A door closer's cylinder is closed at its spring end by this plug, which also carries the power-adjusting screw.

Requirements, measured from the plug's seat on the housing:
- Housing port: M35 x 1.5, tapped to 13.5 mm deep; a smooth 35.2 mm mouth for a 2 mm O-ring, 3.5 mm deep; spot face 38.5 mm.
- The screw's 9.9 mm stem turns in the plug and carries a 1.2 mm O-ring on an 8.1 mm groove, which must seal in a 10 mm bore.
- A 10 x 16 mm shim under the screw's collar bears on the plug's inner face, 11 mm inside the seat. A clip on the stem lies just beyond the outer face, 3 mm outside the seat.
- Spring thrust is 2.4 kN, plus oil at 50 bar, both pushing outward.
- It is fitted with a pin wrench.
- 40,000 a year.

Thrust and pressure add up: 2.4 kN + 5 MPa × 973 mm² = 7.3 kN. About 6 mm of full thread carries it at some 23 MPa in shear, so 6061-T6 aluminium is strong enough. The plug is round throughout and is turned from bar.

The neck behind the flange is 32 mm across. In the 35.2 mm mouth that leaves 1.6 mm for the 2 mm ring, a 20% squeeze. The 38 mm flange fits the spot face and stops the plug metal to metal, so the squeeze doesn't depend on tightening.

The 10 mm bore runs straight through. Its inner end has a 30 degree lead-in, 0.9 mm deep, because the stem's O-ring enters there. Three 3.5 mm blind holes on a 25 mm circle take the wrench without opening a leak path.

The part in FreeCAD (millimetres):

```python
"""Spring plug."""

import math
import FreeCAD as App
import Part
from FreeCAD import Vector

PLUG_D = 35
PLUG_PITCH = 1.5
PLUG_L = 11
PLUG_FLANGE = 38
NECK, MOUTH_PLAY, CORD = 3.5, 0.2, 2  # O-ring glands under the flanges
LEAD_IN, LEAD_ANGLE = 0.9, 30  # at every edge that an O-ring passes
SCREW_D = 10


def tan(degrees):
    return math.tan(math.radians(degrees))


POINT = tan(31)  # height of a drill's point for each mm of radius


def turned(profile):
    """The solid of revolution about z of a list of (radius, z)."""
    points = [Vector(r, 0, z) for r, z in profile]
    face = Part.Face(Part.makePolygon(points + points[:1]))
    return face.revolve(Vector(0, 0, 0), Vector(0, 0, 1), 360)


def drilling(d, depth):
    """A drilled hole below z = 0, with the drill's point."""
    return turned([(0, 1), (d / 2, 1), (d / 2, -depth), (0, -depth - d / 2 * POINT)])


def neck_r(d):
    """Radius of the neck that carries the O-ring of a plug or cap with this thread."""
    return (d + MOUTH_PLAY) / 2 - 0.8 * CORD


PLUG_T = 3
TOOL_HOLE = 3.5
TOOL_DEPTH = 2
TOOL_R = 12.5

# z = 0 is the seat
plug = turned([
    (SCREW_D / 2, PLUG_T),
    (SCREW_D / 2, LEAD_IN - PLUG_L),
    (SCREW_D / 2 + LEAD_IN * tan(LEAD_ANGLE), -PLUG_L),
    (PLUG_D / 2 - PLUG_PITCH, -PLUG_L),
    (PLUG_D / 2, PLUG_PITCH - PLUG_L),
    (PLUG_D / 2, -NECK),
    (neck_r(PLUG_D), -NECK),
    (neck_r(PLUG_D), -LEAD_IN),
    (PLUG_D / 2, -LEAD_IN),
    (PLUG_D / 2, 0),
    (PLUG_FLANGE / 2, 0),
    (PLUG_FLANGE / 2, PLUG_T - 0.5),
    (PLUG_FLANGE / 2 - 0.5, PLUG_T),
])

# Three holes for a pin wrench
drill = drilling(TOOL_HOLE, TOOL_DEPTH).translated(Vector(TOOL_R, 0, PLUG_T))
tool_holes = [
    drill.rotated(Vector(0, 0, 0), Vector(0, 0, 1), angle) for angle in (0, 120, 240)
]

result = plug.cut(tool_holes)
Part.show(result)
```
